This is the shaft of an outrunner motor that drives a drone propeller directly. Heights are from the lower face of the lower bearing.

- Two bearings, 6 mm bore: 0 to 5 mm and 16.5 to 21.5 mm, pushed on with up to 1.1 kN each.
- Rotor bell, 5.98 mm bore: 21.5 to 29 mm.
- Propeller hub, 8.0 mm bore: 29 to 32 mm, screwed to the bell, so drive torque bypasses the shaft.
- Hub cover: underside at 43 mm, with a 6.3 mm centre hole.
- Below the lower bearing: a 0.3 mm shim and a 0.7 mm DIN 6799 size 5 clip, in a space 13 mm across and 4 mm deep.

The propeller can lift with 100 N, which the shaft must pass from the bell to the lower bearing. It runs at up to 5,770 rpm in damp air. Make 800 a year.

Lift has to enter near the top and leave at the bottom. A collar from 29 to 32 mm sits on the bell and takes its upward push: 100 N on 21.5 mm² is under 5 MPa. At the bottom a groove 5 mm in diameter and 0.75 mm wide holds the clip, which pulls against the shim and the lower bearing.

The collar also centres the hub. At 7.96 mm in the 8.0 mm bore it leaves 0.04 mm of play, and a 0.4 mm chamfer leads the hub on.

The rest is a 6 mm journal, 46 mm long overall, with chamfered ends and a grinding relief under the collar. It grips the bell by 0.02 mm and just enters the cover's hole.

I use 420 stainless because it resists damp and hardens, here to 50 HRC, so the rings do not score it when pushed on. The shaft is turned from both ends and hardened; journal and collar are then ground to fit. Ground right up to the collar, the journal would end in a radius of some 0.2 mm from the wheel, and the bell's bore, which has no chamfer, would ride on that and not sit flat on the collar. So the wheel runs out in a groove 1 mm wide and 0.2 mm deep right under the collar, from 28 to 29 mm, turned before hardening. The bell keeps 6.5 mm of its 7.5 mm of grip, and the 5.6 mm neck carries the lift at about 4 MPa.

The model, in CadQuery:

```python
"""Motor shaft. Its collar takes the thrust of the bell, and centres the hub.

The lower face of the lower bearing is at z = 15.
"""

import cadquery as cq

LEAD_IN = 0.4
MOTOR_TOP = 44
BEARING_ZS = (15, 31.5)
SHAFT_D = 6
SHAFT_Z = 12.5
SHAFT_TOP = 58.5
SHAFT_COLLAR_D = 8
HUB_PLAY = 0.04
RELIEF_W, RELIEF_DEPTH = 1, 0.2  # the grinding wheel runs out here, so the bell sits flat on the collar
SHIM_T, CLIP_T, CLIP_GROOVE_D = 0.3, 0.7, 5  # DIN 6799 5
CLIP_Z = BEARING_ZS[0] - SHIM_T - CLIP_T
HUB_T = 3


def groove(d, z, width):
    """The ring to cut for a groove with floor diameter d, from z upwards."""
    return cq.Workplane("XY", origin=(0, 0, z)).circle(SHAFT_D).circle(d / 2).extrude(width)


collar = (
    cq.Workplane("XY", origin=(0, 0, MOTOR_TOP))
    .circle((SHAFT_COLLAR_D - HUB_PLAY) / 2)
    .extrude(HUB_T)
    .faces(">Z")
    .edges()
    .chamfer(LEAD_IN)
)

shaft = (
    cq.Workplane("XY", origin=(0, 0, SHAFT_Z))
    .circle(SHAFT_D / 2)
    .extrude(SHAFT_TOP - SHAFT_Z)
    .edges("%CIRCLE")
    .chamfer(LEAD_IN)
    .union(collar)
    .cut(groove(SHAFT_D - 2 * RELIEF_DEPTH, MOTOR_TOP - RELIEF_W, RELIEF_W))
    .cut(groove(CLIP_GROOVE_D, CLIP_Z, CLIP_T + 0.05))
)

result = shaft
```
